- Closes the upper machine bay at the back of a freezer cabinet; 100 a year.
- Datum: inner face of the left cabinet side, at the lower edge of the opening. The sides stand 707.6 mm apart, and the opening is 975 mm high. The height has play: the cover below ends 2 mm under the datum, and above the opening the space between the sides runs on behind the lid's skirt.
- Each side has 5.5 mm holes at heights 45, 340, 635 and 930 mm, 14 mm in front of the cabinet's rear plane. The panel's outside lies in that plane.
- The lid's skirt laps over the outside from height 950 mm up. It has 5 mm holes at height 963 mm, at x = 53.8 and 653.8 mm.
- Motors and a relay box inside give off heat. A 12 mm finger must not get in.
- It is taken off for service, is leaned on, and is wiped with kitchen cleaners.

This is a large cover that must stay flat, let air out and come off with a screwdriver. I make it from 1.2 mm 304 sheet, laser cut and folded.

Both long edges turn forward by 25 mm. The flanges stiffen the sheet over its height and lie against the cabinet sides. Each has four 3.2 mm pilot holes, 11 mm from its free edge, so that 4.2 mm tapping screws hold without nuts. Two more pilots near the top take the lid's skirt.

The panel is 706.6 mm wide. At 707.6 mm, exactly the gap between the sides, any excess from folding would jam it. The difference leaves 0.5 mm on each side for the screws to draw shut.

The upper and lower edges turn forward too, by 15 mm. Bare over its whole width, the lower one would give about 1 mm in the middle to a push of only 1 N, so the cover would not stay flat when it is leaned on. The folds make both edges over twenty times as stiff: at less than 0.05 mm per newton, a push of 50 N gives under 2.5 mm. It bends the fold to about 120 MPa, well under the sheet's yield of 205 MPa, so the edge springs back. A 3 mm square notch at each corner keeps the folds clear of the side flanges.

Warm air collects at the top, so the vents sit there: sixteen slots of 100 x 8 mm in a 4 x 4 grid, centred 120 mm below the upper edge. They stay clear of the skirt, and 8 mm keeps a finger out.

The panel is too big to tumble. It is brushed, which also breaks its edges by 0.3 mm.

CAD program (CadQuery, mm):

```python
"""Upper rear panel, drawn where it sits in the machine: x to the right, y to the rear, z up from the floor.

The brief's datum lies at x = 1.2, z = 735, and the cabinet's rear plane at y = 844.
"""

import cadquery as cq

SHEET = 1.2
PILOT = 3.2
WIDTH, BACK = 710, 844
UPPER_SCREWS = (780, 1075, 1370, 1665)

PLAY, FOLD = 0.5, 15  # gap to each cabinet side, so that the panel goes in; depth of the folds that stiffen the upper and lower edges
SIDE_FOLD = 25
RELIEF = 2.5 * SHEET  # square notch at each corner, clear of both bends

low, high = 735, 1710
left, right = SHEET + PLAY, WIDTH - SHEET - PLAY

# back sheet with its side folds
sides = (
    cq.Workplane("XY", origin=(left, BACK - SIDE_FOLD, low + RELIEF))
    .box(right - left, SIDE_FOLD, high - low - 2 * RELIEF, centered=False)
    .edges("|Z and >Y").fillet(2 * SHEET)
    .faces("<Y or <Z or >Z").shell(-SHEET)
)

# back sheet with its upper and lower folds
ends = (
    cq.Workplane("XY", origin=(left + RELIEF, BACK - FOLD, low))
    .box(right - left - 2 * RELIEF, FOLD, high - low, centered=False)
    .edges("|X and >Y").fillet(2 * SHEET)
    .faces("<Y or <X or >X").shell(-SHEET)
)

side_screws = (
    cq.Workplane("YZ", origin=(0, BACK - 14, 0))
    .pushPoints([(0, z) for z in UPPER_SCREWS])
    .circle(PILOT / 2)
    .extrude(WIDTH)
)

lid_screws = (
    cq.Workplane("XZ", origin=(WIDTH / 2, BACK, high - 12))
    .pushPoints([(-300, 0), (300, 0)])
    .circle(PILOT / 2)
    .extrude(SHEET)
)

vents = (
    cq.Workplane("XZ", origin=(WIDTH / 2, BACK, high - 120))
    .rarray(130, 22, 4, 4)
    .slot2D(100, 8)
    .extrude(SHEET)
)

result = sides.union(ends).cut(side_screws).cut(lid_screws).cut(vents)
```
